Needed: the upper half of a ball joint that carries a suction cup under a lifting frame. All heights are from the ball's centre.

- The ball is 27.9 mm across, on a neck 16 mm thick that rises to a washer 31 mm across at height 22.5 mm. Ball and neck tilt together by 12° every way.
- The neck's far end is free when this part is fitted, so the part can be slipped over it.
- The cup's back has a round recess of 60 mm diameter, with its floor at height 0 and 1.5 mm deep. Four M5 threads, 9.5 mm deep, lie there on a 45 mm circle.
- A hose elbow on the cup begins 35 mm from the axis.
- Pull on the ball: 490 N, and 981 N at proof load.
- The cup is a wearing part and must come off with a hand key.
- 900 a year, for dusty workshops.

Since the neck's end is free, the collar can be one closed ring, turned from S235 bar and zinc-plated. Split halves would need matching.

Its outside is 59.8 mm, so the cup's recess centres it with 0.2 mm of play. A 28 mm spherical hollow covers the ball from its equator up. The mouth opens at 12°, so the tilted neck lies along it rather than on an edge. Between mouth and equator the ball bears on π (14² − 10.2²) = 289 mm², which makes 3.4 MPa at proof load.

The collar is 18.5 mm high, which leaves 0.3 mm under the tilted washer. Four M5 screws sit in counterbores 6.5 mm deep, so their heads stay below the top face. A 2 mm chamfer breaks the upper edge. Hollow and outside are turned in one chucking to keep them concentric; the mouth and screw holes follow.

CAD program (CadQuery, mm):

```python
"""Swivel collar. Its origin is the ball's centre."""

from math import cos, radians, tan
import cadquery as cq

BALL_D = 28
BALL_Z = 22.5
NECK_D = 16
TILT = 12
COLLAR_D, COLLAR_TOP, COLLAR_PLAY, COLLAR_EDGE = 60, 41, 0.2, 2
COLLAR_PCD, COLLAR_SCREWS, COLLAR_HOLE, COLLAR_CBORE, COLLAR_CBORE_DEEP = 45, 4, 5.5, 9.5, 6.5
COLLAR_ANGLES = [(k + 0.5) * 360 / COLLAR_SCREWS for k in range(COLLAR_SCREWS)]


def mouth_radius(high):
    """The collar's mouth at this height over the ball's centre: the neck lies against it at full tilt."""
    return NECK_D / 2 / cos(radians(TILT)) + high * tan(radians(TILT))


high = COLLAR_TOP - BALL_Z
ball = cq.Workplane("XY").sphere(BALL_D / 2)
mouth = cq.Workplane(obj=cq.Solid.makeCone(mouth_radius(0), mouth_radius(high), high))

collar = (
    cq.Workplane("XY")
    .circle((COLLAR_D - COLLAR_PLAY) / 2)
    .extrude(high)
    .faces(">Z")
    .edges()
    .chamfer(COLLAR_EDGE)
    .faces("<Z")
    .edges()
    .chamfer(0.4)
    .cut(ball)
    .cut(mouth)
    .faces(">Z")
    .workplane(origin=(0, 0, high))
    .polarArray(COLLAR_PCD / 2, COLLAR_ANGLES[0], 360, COLLAR_SCREWS)
    .cboreHole(COLLAR_HOLE, COLLAR_CBORE, COLLAR_CBORE_DEEP)
)

result = collar
```
